We need the left wall of a driverless pallet truck's chassis. It closes the battery and drive bays and helps hold the mast.

Datum: floor z = 0, mast plane y = 0, forks towards +y, mm. The outer face is 405 from the truck's centre.

Meeting its inside: bulkheads with front faces at y = -470 (z 45 to 785) and y = -196 (z 79 to 790), and plates at z 79 to 92, 164 to 180 and 325 to 344. The mast's ear, y -133 to -21, stands at z = 721 on a shelf from y = -196 to -62, and pulls forward with 10 kN at its bolt, z = 766. The skirt butts at y = -790, z 45 to 263. The rear cover's seam runs from there to y = -726, z = 790.

Toe guards use M6 screws at y = -258, -486 and -712, z = 56 and 79, and at (-757, 74). Two 16 mm lamps sit at y = -548 and -578, z = 626. A hand must reach the battery plug near y = -380, below z = 720. Motors behind y = -478 need air. 150 a year.

Every neighbour meets this wall square on, so it can be one flat blank: laser-cut S235, 6.35 thick, drilled in a jig, welded in and coated. There is nothing to bend, and the outline does the locating.

The ear's 10 kN passes into the front step, which it meets over 71 mm. Over 71 x 6.35 that is 22 MPa in shear. The bolt pulls 45 above the step, and those 450 N m add 84 MPa in bending at the ends of the 71. That is still little over a third of S235's 235 MPa, so knocks set the thickness more than the mast does.

The rear edge follows the skirt to z = 263, then leans forward along the cover's seam to the top at 790. The lower front corner is notched.

A slot of 160 x 60, centred at z = 676, lets a hand through to the plug. Its corners have 5 mm radii. Three slanted slots of 130 x 13 at y = -611 let air into the motor bay.

The seven guard holes are M6 threads in the plate itself, since 6.35 gives about one diameter of thread and saves loose nuts inside. The one at y = -258, z = 79 has its upper 3 mm against the edge of the plate at z 79 to 92, which would stop a tap, and a weld under that plate would run into the lower 3. So it is tapped in the flat blank, before welding, and the weld under the plate stops 10 short of the hole on both sides, which leaves 26 unwelded. Its screw may go no more than 6.35 into the wall: an M6 x 8 through a guard of 1.9 goes in 6.1. The two at y = -486 have only 5 mm between their edges and the rear face of the bulkhead, where a weld would reach their threads, so below z = 92 that bulkhead must be welded to this wall on its front face only. The lamp holes are 16.2.

CAD program (build123d, mm):

```python
"""Left side. y and z are the truck's; x = 0 is the middle of the plate's thickness, 401.8 left of the truck's centre, and +x points inward."""

import math
from functools import cache
from build123d import *

T6 = 6.35
SIDES = (-1, 1)
NOSE_Y = -62
FRONT_Y = -196
SEAM_Y = -790
SILL_Z = 45
SEAM_Z = 263
STEP_Z = 721
RIM_Z = 790
RIM_Y = -726
NOTCH_Y, NOTCH_Z = (-237, -204), 87  # the lower front corner is cut away below this z
SLOT_Y, SLOT_Z, SLOT_SIZE = -380, 676, (160, 60)
VENT_Y, VENT_Z, VENT_PITCH, VENT_SIZE, VENT_ANGLE = -611, 461, 35, (130, 13), 27
LAMPS = [(-548, 626), (-578, 626)]
GUARD_SCREWS = [(y, z) for y in (-258, -486, -712) for z in (56, 79)]  # (-258, 79) is tapped before welding, and the weld beside it stops 10 short on both sides
CORNER_SCREWS = [(-757, 74), (-828, 66), (-828, 90)]
SHOES, SHOE_HOLES = [(-375, 260), (-285, 260)], [(0, s * 36) for s in SIDES]  # charging shoes, on the right wall only
SMALL_WAY, MIDDLE_WAY, LARGE_WAY = WAY_SIZES = 12, 24, 36  # holes for grommets
CUT = Mode.SUBTRACT


def outline(corners, plane=Plane.XY):
    """The face within corners (u, v) or (u, v, radius)."""
    spans = []
    for before, here, after in zip([corners[-1], *corners], corners, [*corners[1:], corners[0]]):
        p, r = Vector(*here[:2]), here[2] if len(here) > 2 else 0
        a, b = (Vector(*before[:2]) - p).normalized(), (Vector(*after[:2]) - p).normalized()
        half = math.radians(a.get_angle(b)) / 2
        spans.append((p + a * (r / math.tan(half)), p + (a + b).normalized() * (r / math.sin(half) - r), p + b * (r / math.tan(half))) if r else (p,))
    edges = []
    for span, after in zip(spans, [*spans[1:], spans[0]]):
        edges += [Edge.make_three_point_arc(*span)] if len(span) > 1 else []
        edges += [Edge.make_line(span[-1], after[0])] if (span[-1] - after[0]).length > 1e-6 else []
    return Face(Wire(edges)).moved(plane.location)


def oblong(u, v, r=0):
    return [(u[0], v[0], r), (u[1], v[0], r), (u[1], v[1], r), (u[0], v[1], r)]


def about(middle, size):
    return middle - size / 2, middle + size / 2


def plate(corners, t, plane=Plane.XY, mode=Mode.ADD, centred=False):
    extrude(outline(corners, plane.offset(-t / 2) if centred else plane), t, dir=plane.z_dir, mode=mode)


def rods(places, d, span, plane=Plane.XY, mode=Mode.ADD):
    """Cylinders square to plane at places (u, v), over span along its normal."""
    add([Solid.make_cylinder(d / 2, span[1] - span[0], Plane(plane.from_local_coords((*p, span[0])), plane.x_dir, plane.z_dir)) for p in places], mode=mode)


def holes(places, d, span=(-500, 500), plane=Plane.XY):
    rods(places, d, span, plane, CUT)


def slots(places, size, angle=0, plane=Plane.XY, span=(-500, 500), mode=CUT):
    for place in places:
        plate(oblong(about(0, size[0]), about(0, size[1]), size[1] / 2), span[1] - span[0], Plane(plane.location * Location((*place, span[0]), (0, 0, angle))), mode)


def moved(places, u=0, v=0):
    return [(a + u, b + v) for a, b in places]


def side_plate(left):
    with BuildPart() as side:
        plate([(NOTCH_Y[0], SILL_Z), (NOTCH_Y[1], NOTCH_Z, 20), (NOSE_Y, NOTCH_Z, 20), (NOSE_Y, STEP_Z), (FRONT_Y, STEP_Z), (FRONT_Y, RIM_Z), (RIM_Y, RIM_Z), (SEAM_Y, SEAM_Z), (SEAM_Y, SILL_Z)],
              T6, Plane.YZ, centred=True)
        plate(oblong(about(SLOT_Y, SLOT_SIZE[0]), about(SLOT_Z, SLOT_SIZE[1]), 5), 2 * T6, Plane.YZ, CUT, centred=True)
        slots([(VENT_Y, VENT_Z + k * VENT_PITCH) for k in range(3)], VENT_SIZE, VENT_ANGLE, Plane.YZ)
        holes(GUARD_SCREWS + CORNER_SCREWS[:1], 6, plane=Plane.YZ)
        if left:
            holes(LAMPS, 16.2, plane=Plane.YZ)
        else:
            holes([p for shoe in SHOES for p in moved(SHOE_HOLES, *shoe)], 6, plane=Plane.YZ)
            holes(SHOES, MIDDLE_WAY, plane=Plane.YZ)
    return side.part


@cache
def make_left_side():
    return side_plate(True)


result = make_left_side()
```
